Design the lowest half turn of the screw on an upright mixing auger, which lifts silage and hay from the tub's floor. Datum is the auger's axis and the floor, in mm. The screw is right-handed with a 450 pitch and is fixed to a pipe of 355.6 outside diameter. At its start the plate's middle lies 23 above the floor; half a turn later, at 248, the next piece carries on from a radius of 705. The tub's wall comes as near as 795 to the axis. Up to half the payload, 12 kN, can lie on this half turn, and grit wears it. Three more half turns of the same pitch follow above. Each machine has two augers, so 60 of these are needed a year.

The piece is a helical plate of S355, 12.7 thick, cut flat and pressed to the pitch. With one pitch for all the half turns, one press tool can form every one of them.

Taken as a plain shelf on the pipe, 12 kN spread over it gives about 275 MPa at the root. Plate of 9.5 would reach some 490 and yield.

The rim starts at a radius of 775, 20 short of the wall, is still 770 after a quarter turn, and ends at 705. So it sweeps the floor wide and lets feed fall back past the edge higher up. The whole rim is one arc of 741 radius, set 46 off the axis. So it is widest some 41 degrees from its start, at 787, and still clears the wall by at least 8. The bore is 0.15 larger in radius than the pipe, for the weld. The underside runs 16 above the floor at its start.

The model, in build123d:

```python
"""Bottom flight. z = 0 is the plate's middle at its start, 23 above the floor."""

import math
from build123d import *

T13 = 12.7
AUGER_TUBE_D = 355.6
WELD_PLAY = 0.15
FLIGHT_PITCH = 450
FLIGHT_RADII = (775, 770, 705, 640, 590, 545, 500, 455, 410)  # at each quarter turn
RISE = FLIGHT_PITCH / math.tau


def flight_half(r):
    """Half the upright thickness of the flight at radius r."""
    return T13 / 2 * math.hypot(1, RISE / r)


def helical_band(r0, r1, degrees, lower, upper):
    """A right-handed band from +x on, between two curves z(r)."""
    radii = [r0 * (r1 / r0) ** (k / 5) for k in range(6)]
    below, above = ([Vector(r, 0, z(r)) for r in radii] for z in (lower, upper))
    section = Face(Wire([Edge.make_spline(below), Edge.make_line(below[-1], above[-1]), Edge.make_spline(above), Edge.make_line(above[0], below[0])]))
    return Solid.sweep(section, Edge.make_helix(FLIGHT_PITCH, FLIGHT_PITCH * degrees / 360, r1), is_frenet=True)


def flight_rim(k):
    """Centre and radius of the outer edge of half turn k."""
    a, b, c = FLIGHT_RADII[2 * k:2 * k + 3]
    centre = Vector((a - c) / 2, (b * b - a * c) / (2 * b))
    return centre, (Vector(a, 0) - centre).length


k = 0

centre, r = flight_rim(k)
with BuildPart() as half_turn:
    add(helical_band(AUGER_TUBE_D / 2 - 10, FLIGHT_RADII[2 * k] + 25, 179.95, lambda r: -flight_half(r), flight_half))
    with Locations(centre):
        Cylinder(r, 2 * FLIGHT_PITCH, mode=Mode.INTERSECT)
    Cylinder(AUGER_TUBE_D / 2 + WELD_PLAY, 2 * FLIGHT_PITCH, mode=Mode.SUBTRACT)

result = half_turn.part
```
